- Front wall of a welded headstock box that holds a horizontal spindle and a 3 kW motor. 30 a year.
- Datum: middle of the wall's bottom edge. It fits between side walls 484 apart, and between base and top plates 917 apart.
- Spindle axis 740 up. A boss, 160 outside and bored 120, is welded behind the wall there and carries the front bearing. The bearing's cap, 118 across, stands in the wall's opening.
- A guard's foot is bolted on 561 up: four M8, 76 across by 40 high, with an M12 × 1.5 cable gland in their middle.
- A pointer takes two M4, 34 apart, 893 up.
- The motor needs air: a louvred panel, 392 × 290, sits 177 up, on two M5 at 136 above and below its middle.
- Belts pull the spindle with about 900 N.

This wall ties the front bearing to the box and is the mounting face for the guard and the pointer. I cut it by laser from 12 mm S235, which welds well and gives the guard's M8 screws 12 mm of thread. All small holes are tapped through the plate.

The spindle opening is 124, not 120. The boss behind it is bored to size after welding, so the wall stays clear of the boring tool, and the 118 cap has 3 mm all round.

The air window is 350 × 244 with corners of 15. The louvred panel laps it by 21 at the sides and 23 above and below, and its two screws find metal outside the window.

The model, in FreeCAD:

```python
"""Head nose wall."""

import FreeCAD as App
import Part
from FreeCAD import Vector

BOTH = (-1, 1)
BED_W = 500
BED_H = 450
AXIS_H = 765  # above the ways
AXIS_Z = BED_H + AXIS_H
HEAD_H = 950
HEAD_BASE = 25
HEAD_END = 12
HEAD_SIDE = 8
HEAD_TOP = 8
HEAD_FLOOR, HEAD_WALL_H = BED_H + HEAD_BASE, HEAD_H - HEAD_BASE - HEAD_TOP
LOUVRE_Z = 652
LOUVRE_WINDOW = (350, 244)
LOUVRE_SCREW = 136
HOUSING_D = 120
INDEX_Z = 1368
ARM_Z = 1036
ARM_HOLES = (76, 40)
SIGNAL_GLAND = 12
INDEX_HOLES = 17


def corners(size, at=(0, 0)):
    return [(at[0] + a * size[0] / 2, at[1] + b * size[1] / 2) for a in BOTH for b in BOTH]


def drill(shape, points, d, depth):
    return shape.cut([Part.makeCylinder(d / 2, depth, Vector(*p)) for p in points])


def head_wall(width, t):
    """A wall standing on y = 0, its outer face at z = t."""
    wall = Part.makeBox(width, HEAD_WALL_H, t, Vector(-width / 2, 0, 0))
    w, h = LOUVRE_WINDOW
    window = Part.makeBox(w, h, t, Vector(-w / 2, LOUVRE_Z - HEAD_FLOOR - h / 2, 0))
    window = window.makeFillet(15, [e for e in window.Edges if e.BoundBox.ZLength > t / 2])
    wall = wall.cut(window)
    return drill(wall, [(0, LOUVRE_Z - HEAD_FLOOR + s * LOUVRE_SCREW, 0) for s in BOTH], 5, t)


wall = head_wall(BED_W - 2 * HEAD_SIDE, HEAD_END)
wall = drill(wall, [(0, AXIS_Z - HEAD_FLOOR, 0)], HOUSING_D + 4, HEAD_END)
wall = drill(wall, [(u, v, 0) for u, v in corners(ARM_HOLES, (0, ARM_Z - HEAD_FLOOR))], 8, HEAD_END)
wall = drill(wall, [(0, ARM_Z - HEAD_FLOOR, 0)], SIGNAL_GLAND, HEAD_END)  # for the guard cable's gland
wall = drill(wall, [(s * INDEX_HOLES, INDEX_Z - HEAD_FLOOR, 0) for s in BOTH], 4, HEAD_END)

result = wall
Part.show(result)
```
